- A blue crest along the crown of a white toy helmet. The colour must not wear off, and a 20 N pull must not tear it out.
- The helmet is a dome in two shells, front and back, that close on a seam running from ear to ear. Datum: the top of the dome, on the seam.
- Inside, 11.8 to 13.1 mm to each side of the datum, ribs stand on the seam. Between them they leave notches 5.2 mm long and 1.5 mm high, from 9.1 to 10.6 mm below the datum.
- The dome may be opened under the crest. It falls away to 19 mm half width at the height of the notches.
- The crest may rise up to 5 mm above the dome.
- No fasteners may show.
- 100,000 a year.

Paint would wear, so the crest is a separate moulding in blue ABS, and the helmet traps it as its shells close. At its base a tab on each side reaches 14 mm from the centre, through the notches. The tabs are 5 mm long and 1.3 mm thick. A 20 N pull puts 10 N on each, about 1.7 mm from the crest's wall, and 16.5 N mm on a section of 1.41 mm³ is 12 MPa. ABS bears that easily.

The body is faceted, 21.6 mm wide, and rises 3 mm above the dome. Solid, it would be over 13 mm thick and would sink as it cooled, so it is hollowed from below to a wall of about 1.4 mm with rounded inner corners. Its sides lean inward toward the top. Hollow and outside therefore leave a plain two-plate mould in one direction.

The model, in CadQuery:

```python
"""Crest. The top of the dome, on the seam, lies at (0, 0, 277); z points up and -y to the front."""

import math
import cadquery as cq

CREST = [(2, -19.8, 266.5), (2, -19.6, 268.5), (10, -11.5, 266.3), (9.8, -11.3, 273.5), (10.8, 0, 266), (10.6, 0, 275.7), (6, -10, 279), (6.5, 0, 280), (4.5, 10, 279.3), (7, 14, 266.3), (6.3, 13.7, 275), (0, -15.5, 276)]
CREST_Z, CREST_TAB = 266.5, 14


def polygon(points):
    return cq.Face.makeFromWires(cq.Wire.makePolygon(points, close=True))


def facets(points):
    """The convex, faceted solid round the points."""
    points = [cq.Vector(*p) for p in dict.fromkeys(tuple(map(float, p)) for p in points)]
    rims = {}
    for i, a in enumerate(points):
        for j, b in enumerate(points[:i]):
            for c in points[:j]:
                normal = (b - a).cross(c - a)
                if normal.Length < 1e-9:
                    continue
                normal = normal.normalized()
                levels = [normal.dot(p - a) for p in points]
                if min(levels) > -1e-6 or max(levels) < 1e-6:
                    rims[tuple(k for k, level in enumerate(levels) if abs(level) < 1e-6)] = normal
    faces = []
    for rim, normal in rims.items():
        corners = [points[k] for k in rim]
        center = sum(corners, cq.Vector(0, 0, 0)) * (1 / len(corners))
        u = (corners[0] - center).normalized()
        v = normal.cross(u)
        corners.sort(key=lambda p: math.atan2((p - center).dot(v), (p - center).dot(u)))
        faces.append(polygon(corners))
    return cq.Solid.makeSolid(cq.Shell.makeShell(faces))


def shrunk(points, by):
    """The points drawn in, so that their box is smaller all round."""
    spans = [(min(v), max(v)) for v in zip(*points)]
    return [[v + by * (1 - 2 * (v - low) / (high - low)) for v, (low, high) in zip(p, spans)] for p in points]


def swollen(solid, radius):
    """The solid grown all round, which rounds its edges."""
    shells = solid.shell([], radius).Shells()
    return cq.Solid.makeSolid(max(shells, key=lambda s: s.Area()))


def softened(points, radius, inset=0.0):
    """A faceted solid whose edges are all rounded, inset all round. Inside a wall they keep at least half of it as their radius."""
    radius = max(radius, 1.5 * inset)
    return swollen(facets(shrunk(points, radius)), radius - inset)


def paired(points):
    """Points of the left half and their mirror images."""
    return [(s * x, *rest) for x, *rest in points for s in (1, -1)]


def crest_tabs():
    return cq.Workplane("XY", origin=(0, 0, CREST_Z)).rect(2 * CREST_TAB, 5).extrude(1.3)


def crest_room(inset=1.4):
    return softened(paired([(x, y + 0.6 * (y < 0), z - 5 * (z < CREST_Z + 1)) for x, y, z in CREST]), 2.1, inset)


below = cq.Workplane("XY", origin=(0, 0, CREST_Z)).rect(60, 60).extrude(-10)

crest = (
    cq.Workplane(obj=facets(paired(CREST)))
    .union(crest_tabs())
    .cut(cq.Workplane(obj=crest_room()))
    .cut(below)
)

result = crest
```
